Two of these carry a delivery robot's floating front bumper, which must give way by 5 mm even when hit low or on one side. With x from the pins' plane, y rearward from the bumper's pad at rest and z up from the 3 mm base plate, two shoulder screws of 6 mm stick out of the pad, which spans z 3 to 67, at z 12 and 58; their 10 mm heads begin at y 25 and set the rest position. Round each pin sits a spring of 9 mm outside diameter, 18 long at rest. The base plate has 4.5 mm holes at (−11, 13) and (11, 37) for 4.2 × 19 mm tapping screws. A plunger switch on the outer side, left or right, seats at x 18, with its two 2.2 × 13 mm tapping screws at y 18, z 35 ±8.5. The pad may land with 290 N. It must run without grease; make 600 a year.

The pins slide dry and knock against their stop, which suits acetal. At 600 a year a block milled from front and back, and drilled from below and from both sides, costs less than a mould.

The block is 36 wide, 40 deep and 70 high, and its front stands 5 mm behind the pad, so it is also the end stop. From the front, 10 mm pockets, 13 deep, hold the springs. From behind, 12 mm bores give the heads room. Between them only 7 mm of 6.8 mm bore is left to guide each pin. That short, loose neck is deliberate: hit low, the bumper tips on the upper head's rim, at z 63, and the pad's lower edge, 60 mm below, lands after 5 mm, at about 4.7°. Alone in its neck a pin could tilt by 6.2°, but the two, held 46 mm apart, only by 4.9°, so the necks just allow it. A long, close bore would jam.

A landing at mid-height tips the block with 10 N m, or about 300 N on the front base screw; a 20 mm deep pilot hole gives that screw a long grip. Switch pilots on both sides make one piece fit left and right.

The part in build123d (millimetres):

```python
"""Bumper guide. The origin is the block's centre, which is the brief's x 0, y 25, z 35; the front is -y."""

import math
from build123d import *

def tan(degrees):
    return math.tan(math.radians(degrees))


def both(*points):
    """Each point and its mirror image across x = 0."""
    return [(side * x, *rest) for x, *rest in points for side in SIDES]


SIDES = (-1, 1)
ON_FLOOR = (Align.CENTER, Align.CENTER, Align.MIN)
BUMPER_TRAVEL = 5
GUIDE = (36, 40, 70)
GUIDE_R = 2
GUIDE_SCREWS = [(-11, -12), (11, 12)]
GUIDE_PILOT = 3.3
GUIDE_PILOT_DEPTH = 20
GUIDE_PIN, GUIDE_PIN_ZS, GUIDE_BORE, GUIDE_POCKET, GUIDE_HEAD_ROOM_D = (6, 25), (-23, 23), 6.8, (10, 13), 12
GUIDE_NECK = GUIDE_PIN[1] - BUMPER_TRAVEL
SWITCH_Y = -10
SWITCH_SCREWS = both((8.5, 3))
SWITCH_PILOT = 1.7
SWITCH_PILOT_DEPTH = 9


def bore(spots, diameter, depth=None, plane=Plane.XY, taper=0):
    """Holes into a plane; without a depth, right through the piece."""
    with BuildSketch(plane, mode=Mode.PRIVATE) as sketch:
        with Locations(*[tuple(spot) for spot in spots]):
            Circle(diameter / 2)
    extrude(plane * sketch.sketch_local, amount=depth or 400, dir=-plane.z_dir, both=not depth, taper=taper, mode=Mode.SUBTRACT)


def drill(location, diameter, depth):
    """A blind hole down a location's z, ending in the drill's point."""
    point = diameter / 2 / tan(59)
    with Locations(location):
        Cylinder(diameter / 2, depth, align=(Align.CENTER, Align.CENTER, Align.MAX), mode=Mode.SUBTRACT)
    with Locations(location * Pos(0, 0, -depth) * Rot(180, 0, 0)):
        Cone(diameter / 2, 0, point, align=ON_FLOOR, mode=Mode.SUBTRACT)


def switch_seat(side):
    """A bumper switch lies on its guide's outer side."""
    return Pos(side * GUIDE[0] / 2, SWITCH_Y, 0) * Rot(0, side * 90, 0)


GUIDE_PILOTS = [(Pos(x, y, -GUIDE[2] / 2) * Rot(180, 0, 0), GUIDE_PILOT, GUIDE_PILOT_DEPTH) for x, y in GUIDE_SCREWS]
GUIDE_PILOTS += [(switch_seat(s) * Pos(x, y, 0), SWITCH_PILOT, SWITCH_PILOT_DEPTH) for s in SIDES for x, y in SWITCH_SCREWS]

pins = [(0, z) for z in GUIDE_PIN_ZS]
with BuildPart() as guide:
    with BuildSketch(Plane.XZ):
        RectangleRounded(GUIDE[0], GUIDE[2], GUIDE_R)
    extrude(amount=GUIDE[1] / 2, both=True)
    front = Plane.XZ.offset(GUIDE[1] / 2)
    bore(pins, GUIDE_BORE, plane=front)
    bore(pins, *GUIDE_POCKET, front)
    bore(pins, GUIDE_HEAD_ROOM_D, GUIDE[1], front.offset(-GUIDE_NECK))
    for pilot in GUIDE_PILOTS:
        drill(*pilot)

result = guide.part
```
